This part carries the gripper of a take-out robot and swings it through 90 degrees, from facing forward to facing down. All positions are from the pivot axis. The pivot is a 10 mm pin in a lug 31 mm wide over its bushes, with a 10 mm eye radius. A link 10 mm wide drives an 8 mm pin that lies 20 mm behind and 20 mm below the axis at the start, with up to 880 N. The gripper's seat is 24 mm ahead, centred 4 mm below, with four M6 threads on 42 x 48 mm (height) and two 5 mm dowels 42 mm apart at mid-height. Two adjustable stop screws, 8.5 mm either side of the middle and 21 mm above the axis, end the swing, one facing forward, 16 mm ahead, and one back, 7.5 mm behind. Behind the lug's front the body above comes down to 29.5 mm. The load is 5 kg, centred 100 mm off the seat, at up to 2 g. 300 a year.

Seat, pivot and crank must keep their angle, so I make them as one piece, milled from a 6061 block. Both pin holes are reamed in one set-up, before the gap and slot weaken the block.

The load's moment is 5 x 19.6 x 0.124 = 12.2 N m. On a plate 8 mm thick and 56 mm wide, less two M6 holes, that is about 26 MPa.

Two ears, 12.4 mm thick, straddle the lug with 0.1 mm of play on each side. The pins are pressed in here, 0.02 mm tight, so the wear falls on the bushes. The crank behind them runs the full width, cut only by the lug's gap in front and a 10.4 mm slot for the link.

The plate's back lands on the forward stop. After the swing the crank's flat top lands on the other. The crank ends 28 mm from the axis, so it clears the body above by 1.5 mm when it has swung up.

The model, in FreeCAD:

```python
"""Tool flap."""

import math
import FreeCAD as App
import Part
from FreeCAD import Vector

X, Y = Vector(1, 0, 0), Vector(0, 1, 0)
CRANK = 20
LINK_W = 10
LUG_W = 29
EYE_R = 10
BUSH_FLANGE = (18, 1)
PIVOT_D = 10
LINK_PIN_D = 8
PRESS_FIT = 0.02
SIDE_PLAY, LINK_PLAY = 0.1, 0.2  # on each side of the lug's bushes, and of the link
FLAP_SLOT_Y = 8.5
GAP_Y = 17
GAP_FLOOR = -11
CRANK_TOP = -7.5
TOOL_W, TOOL_T, TOOL_FACE, TOOL_Z, TOOL_HOLES, TOOL_DOWEL_D = 56, 8, 24, (-36, 28), (42, 48), 5
PITCH = {3: 0.5, 4: 0.7, 5: 0.8, 6: 1, 8: 1.25, 10: 1.5}
TAP_DRILL = {3: 2.5, 4: 3.3, 5: 4.2, 6: 5, 8: 6.8, 10: 8.5}


def outline(*corners):
    """A face through corners (point, radius)."""
    arcs = []
    for i, (p, r) in enumerate(corners):
        a = (corners[i - 1][0] - p).normalize()
        b = (corners[(i + 1) % len(corners)][0] - p).normalize()
        half = a.getAngle(b) / 2
        inward = (a + b).normalize()
        t = r / math.tan(half)
        arcs.append((p + a * t, p + inward * (r / math.sin(half) - r), p + b * t))
    edges = []
    for i, (start, middle, stop) in enumerate(arcs):
        edges.append(Part.LineSegment(arcs[i - 1][2], start).toShape())
        edges.append(Part.Arc(start, middle, stop).toShape())
    return Part.Face(Part.Wire(edges))


def threaded(m, depth, place, down):
    """A tapped hole down from the place, drilled three pitches deeper."""
    return [Part.makeCylinder(m / 2, depth, place, down),
            Part.makeCylinder(TAP_DRILL[m] / 2, depth + 3 * PITCH[m], place, down)]


def reamed(d, depth, place, down):
    """A blind reamed hole down from the place, which ends in the drill's point."""
    r = round(d / 2 - 0.1, 1)
    return [Part.makeCylinder(d / 2, depth, place, down),
            Part.makeCone(r, 0, r / math.tan(math.radians(59)), place + down * depth, down)]


gap, (low, high), back, r, end = LUG_W / 2 + BUSH_FLANGE[1] + SIDE_PLAY, TOOL_Z, TOOL_T - TOOL_FACE, EYE_R, CRANK + LINK_PIN_D

# the tool plate, with two ears for the pivot and a crank behind them
side = [(-TOOL_FACE, low, 2), (back + 4, low, 8), (back + 12, -end, 8), (end, -end, 7.5), (end, CRANK_TOP, 2),
        (r, CRANK_TOP, 6.5), (r, r, r - 0.5), (back, r, 6.5), (back, high, 2), (-TOOL_FACE, high, 2)]
flap = outline(*[(Vector(-TOOL_W / 2, y, z), radius) for y, z, radius in side]).extrude(X * TOOL_W)

pocket = [(-gap, back), (gap, back), (gap, GAP_Y), (-gap, GAP_Y)]
cuts = [
    outline(*[(Vector(x, y, GAP_FLOOR), 5.5) for x, y in pocket]).extrude(Vector(0, 0, high - GAP_FLOOR)),
    Part.makeBox(LINK_W + 2 * LINK_PLAY, end - FLAP_SLOT_Y, high - low,
                 Vector(-LINK_W / 2 - LINK_PLAY, FLAP_SLOT_Y, low)),
    Part.makeCylinder((PIVOT_D - PRESS_FIT) / 2, TOOL_W, Vector(-TOOL_W / 2, 0, 0), X),
    Part.makeCylinder((LINK_PIN_D - PRESS_FIT) / 2, TOOL_W, Vector(-TOOL_W / 2, CRANK, -CRANK), X),
]

# four M6 and two dowels for the tool
middle_z = (low + high) / 2
for x in (-TOOL_HOLES[0] / 2, TOOL_HOLES[0] / 2):
    for z in (middle_z - TOOL_HOLES[1] / 2, middle_z + TOOL_HOLES[1] / 2):
        cuts += threaded(6, 10, Vector(x, -TOOL_FACE, z), Y)
    cuts += reamed(TOOL_DOWEL_D, TOOL_T, Vector(x, -TOOL_FACE, middle_z), Y)

for tool in cuts:
    flap = flap.cut(tool)

result = flap.removeSplitter()
Part.show(result)
```
